The open end of an aluminium air cylinder needs a removable closure that also stops the piston. Depths count from the cylinder's mouth. The bore is 82 mm down to 10 mm deep, where a lead for the seal narrows it from 81.4 mm to 80 mm at 11.2 mm deep; in the wider part a retaining ring sits in its groove, with its inner face 8 mm deep. The piston's 36 mm boss must come to rest at 17.5 mm, and an air hole of 1 mm opens at 21 mm. Pressure reaches 7 bar, which is 3.5 kN outward, and the piston arrives with up to 3.3 kN. The seal must survive being pushed in past the ring's groove. Service is in room air at up to 80 °C, for 600 cylinders a year.

Everything here is round, so I turn the cover from 6061-T6 bar.

- **Two diameters:** an 81.9 mm rim, 2 mm thick, is held between the retaining ring and the step in the bore. The rest is a 79.9 mm spigot with the seal. Being smaller, the spigot carries the seal past the ring's groove without touching it.
- **Thickness:** 9.5 mm in all, from the retaining ring at 8 mm to the piston's stop at 17.5 mm. The air hole beyond stays open.
- **Seal:** a 74.5 x 3 mm NBR O-ring in a 4 mm groove with a 75.2 mm root. In the 80 mm bore it has 2.4 mm of room, a 20% squeeze.
- **Strength:** the outer face has a 10 mm dimple, 3.8 mm deep at its point, which leaves 5.7 mm at the middle. At 7 bar that is 1.24 × 0.7 × (40/5.7)² = 43 MPa. The piston's push bears nearer the middle and may about double this, still low for this alloy.

The part in CadQuery (millimetres):

```python
"""End cover. z = 0 is its outer face, 8 mm deep in the cylinder; z rises inward."""

from math import radians, tan
import cadquery as cq

COVER_D = 82
DIMPLE = (10, 2)
CYL_BORE = 80
COVER_T, COVER_RIM = 9.5, 2  # its seal lies on the smaller spigot, and passes clear of the circlip's groove
SEAL_SLOT = 4
COVER_SEAL_D = 75.2
COVER_SEAL_Z = 5.8


def turned(*points):
    """A profile of (radius, z), revolved about z."""
    return cq.Workplane("XZ").polyline(points).close().revolve(360, (0, 0, 0), (0, 1, 0))


def drilled(d, depth, angle=140):
    """A hole from z = 0 down, with the drill's point."""
    return turned((0, 0), (d / 2, 0), (d / 2, -depth), (0, -depth - d / 2 / tan(radians(angle / 2))))


def groove(r, root_d, z, width):
    """Profile points of a square groove about z, rising."""
    return [(r, z - width / 2), (root_d / 2, z - width / 2), (root_d / 2, z + width / 2), (r, z + width / 2)]


rim, r = COVER_D / 2 - 0.05, CYL_BORE / 2 - 0.05
cover = turned(
    (0, 0),
    (rim, 0),
    (rim, COVER_RIM),
    (r, COVER_RIM),
    *groove(r, COVER_SEAL_D, COVER_SEAL_Z, SEAL_SLOT),
    (r, COVER_T),
    (0, COVER_T),
)
cover = cover.cut(drilled(*DIMPLE).rotate((0, 0, 0), (1, 0, 0), 180))

result = cover
```
